Technicians reach a vehicle's controllers through an opening in each long side of its steel cabinet, and each opening needs a removable closure that lies flush with the painted wall. The opening is 579.6 × 315.6 mm with 3 mm corner radii. Behind it, 2 mm below the wall's outer face, runs a steel ledge 4 mm thick that shows 22.8 mm wide all round; it will be drilled and tapped to suit the closure. Nothing may stick out far enough to catch clothing as the vehicle passes, and the closure must not rattle on rough joints in the floor. It opens only for service, in dry rooms. Two per vehicle, 200 a year.

A hinged door would need a latch and knuckles that stand proud, and service is rare. A screwed flat plate is simpler. It is 2 mm DC01 steel, equal to the depth of the ledge, so it finishes flush. It is laser-cut and powder-coated, with no bends.

At 578 × 314 mm it leaves 0.8 mm all round for coating and tolerance. The 2.5 mm corners follow those of the opening.

The sheet weighs about 2.9 kg and is flexible over this length, so eight M4 screws hold it down against rattling. Measured from the centre, they lie at (±280, ±110) and (±95, ±146) mm. Along the long edges they are 190 mm apart, and on the short edges 220 mm. All fall on the ledge, 9 or 11 mm from the panel's edge. The holes are 4.5 mm, which lets the panel be centred in its gap. Low button heads suit the need for a smooth outside.

CAD program (FreeCAD, mm):

```python
"""Access panel."""

import FreeCAD as App
import Part
from FreeCAD import Vector

SKIN = 2
ACCESS = dict(length=578, height=314, screws=[(a * y, b * z) for y, z in ((280, 110), (95, 146)) for a in (-1, 1) for b in (-1, 1)])
THREAD = {4: dict(clear=4.5)}


def disc(d, z0, z1, at=((0, 0),)):
    return [Part.makeCylinder(d / 2, z1 - z0, Vector(u, v, z0)) for u, v in at]


def panel(width, length, thickness, r):
    box = Part.makeBox(width, length, thickness, Vector(-width / 2, -length / 2, 0))
    corners = [e for e in box.Edges if abs(e.BoundBox.ZLength - thickness) < 1e-3]
    return box.makeFillet(r, corners)


t = SKIN
part = panel(ACCESS["length"], ACCESS["height"], t, 2.5)
part = part.cut(disc(THREAD[4]["clear"], 0, t, ACCESS["screws"]))

result = part
Part.show(result)
```
